If the lift overruns, its carriage hits a polyurethane buffer at each end of the column. Design the piece that holds that buffer on the column's 8 mm front wall; one design should serve both ends.

Heights are from the column's foot. The lower buffer sits on a face at 340 looking up, and a stiffening rib lies behind the wall from 300 to 308. The upper one sits on a face at 2,420 looking down, with its rib from 2,500 to 2,508. The buffer is 40 across with an M8 stud 16 long. The carriage's striker covers everything from 14 to 92 mm off the wall. Chain fittings pass 101 either side of the middle, and the carriage plate passes 92 off the wall.

Reckon with a 20 kN peak along the column. That makes 240 a year.

An 8 mm wall would dish under a 20 kN blow that lands in front of it, so the stop has to reach the rib. The upper rib ends 88 mm from its buffer face, the lower one only 40. A length of 130 crosses both, and one piece does for either end.

It is a plain block of S235 bright bar, 50 square, sawn to length, milled to 48 deep, drilled in a jig and welded on. The buffer's axis is 26 off the wall. That keeps the lever short, clears the wall by 6 and still puts 32 of the buffer's 40 mm under the striker. The 520 N m that results becomes a pull of about 6 kN at one end of the weld.

The M8 thread is 18 deep for the 16 mm stud. The carriage plate passes 44 mm clear.

CAD program (OpenSCAD, mm):

```openscad
// Lift stop. Long enough to lie across a rib.
//
// The wall's front is y = 0. z runs from the plain end to the buffer's face at 130: up from 210 above the column's foot
// for the lower stop, and down from 2550 for the upper one, which is mounted upside down.

$fn = 96;
eps = 0.01;

// M8
TAP = 8;
PITCH = 1.25;
TAP_DRILL = 6.8;

BUFFER_STUD = 16;
STOP_W = 50;
STOP_H = 48;
STOP_AXIS = 26;
LIFT_STOP_L = 130;

// A blind hole down from the origin, drilled three pitches deeper than its thread.
module tapped(thread) {
    depth = thread + 3 * PITCH;
    translate([0, 0, -depth]) cylinder(d = TAP_DRILL, h = depth + eps);
    translate([0, 0, -thread]) cylinder(d = TAP, h = thread + eps);
}

difference() {
    translate([-STOP_W / 2, 0, 0]) cube([STOP_W, STOP_H, LIFT_STOP_L]);
    translate([0, STOP_AXIS, LIFT_STOP_L]) tapped(BUFFER_STUD + 2);
}
```
